A copper switch blade swings down into this contact and must leave it cleanly when a spring throws the switch open. Each switch has three, which makes 1,500 a year. Current is 3.8 A at 480 V, with faults up to 10 kA.

Take the underside of the copper strap and the axis of its end screw as datums.

- Strap: 8 mm wide, 4.76 thick, tapped M4. Your part is fixed to its underside, metal to metal.
- Recess below the strap: 16 mm across it, 12.5 along it and 0.9 deep.
- Blade: 2.28 mm thick and 12 mm wide, in line with the strap. When closed, its middle is 25.5 mm above the datum. It arrives from above.
- Steel arc plates begin 37.7 mm up.

The blade can stand a little to one side as it enters.

The strap lies between the fixing and the blade, so the contact is a U that passes under the strap and rises on both sides of it. With its bends it is 14 mm across at the widest, inside the 16 mm recess, and the legs clear the strap by more than 1 mm.

I blank and form it from phosphor bronze strip 0.61 mm thick, which fits the 0.9 mm recess. The bends have a radius of two thicknesses, and the part is silver plated. The 12 mm width nearly fills the recess along the strap.

Above the strap the legs lean together until their inner faces are 1.3 mm apart. At 2.28 mm, the thickness of the blade, they would only touch it and not press on it. The blade spreads each leg by 0.5 mm, which gives about 2 to 3 N a side (a bronze leg 12 x 0.61 mm, bending over some 23 mm). The faces are flat for about 4.5 mm and lean inward by 1.6 degrees. The spreading turns them upright, so they meet the blade on faces and not on edges. How hard they really press depends on the spring left in them after forming, and that is to be tested.

The tips flare to a mouth of 6 mm, which catches a blade up to 1.8 mm off centre. They end 29 mm up, below the arc plates.

The model, in CadQuery:

```python
"""Line jaw."""

import cadquery as cq

LINK = 2.28
M4 = 4.5
AXLE_Z = 76
FLOOR_Z = 52
SUNK = 1.5
STRAP_Z = FLOOR_Z - SUNK
JAW_R = 55
EYE_R = 14
CLIP_T, HINGE_T = 0.61, 0.46
CONTACTS = [(-JAW_R, 12, CLIP_T), (0, 2 * EYE_R, HINGE_T)]  # line jaw and hinge clip: place, width, thickness


def bent(plane, points, t, radius):
    """Section of a bent strip: the points follow one face, and the metal lies to their left."""
    points = [cq.Vector(*p) for p in points]
    lefts = [cq.Vector(a.y - b.y, b.x - a.x).normalized() for a, b in zip(points, points[1:])]
    corners = list(zip(points[1:], lefts, lefts[1:]))
    section = cq.Workplane(plane).moveTo(points[0].x, points[0].y)
    # out along one face, across the end, and back along the other
    for depth, step, end in ((0, 1, -1), (t, -1, 0)):
        for corner, a, b in corners[::step]:
            reach = radius + t if a.cross(b).z > 0 else -radius
            centre = corner + (a + b) * (reach / (1 + a.dot(b)))
            arc = [centre + way * (depth - reach) for way in (a, (a + b).normalized(), b)][::step]
            section = section.lineTo(arc[0].x, arc[0].y).threePointArc(arc[1], arc[2])
        for d in (depth, t - depth):
            p = points[end] + lefts[end] * d
            section = section.lineTo(p.x, p.y)
    return section.close()


def both_legs(leg):
    return [(-x, z) for x, z in reversed(leg)] + leg


def contact(leg, width, t):
    """A clip that grips the blade; its floor, at z = 0, is screwed to the underside of a strap."""
    clip = bent("XZ", both_legs([(7.6, -t), *leg]), t, 2 * t).extrude(width / 2, both=True)
    return clip.cut(cq.Workplane("XY").circle(M4 / 2).extrude(-1))


x, z = LINK / 2 + CLIP_T, AXLE_Z - STRAP_Z
spread, lean = (LINK - 1.3) / 2, 0.07  # the blade spreads the legs from a free gap of 1.3, which turns their faces upright

result = contact([(x - spread + lean, z - 5), (x - spread - lean, z), (x + 1.8, z + 3.5)], *CONTACTS[0][1:])
```
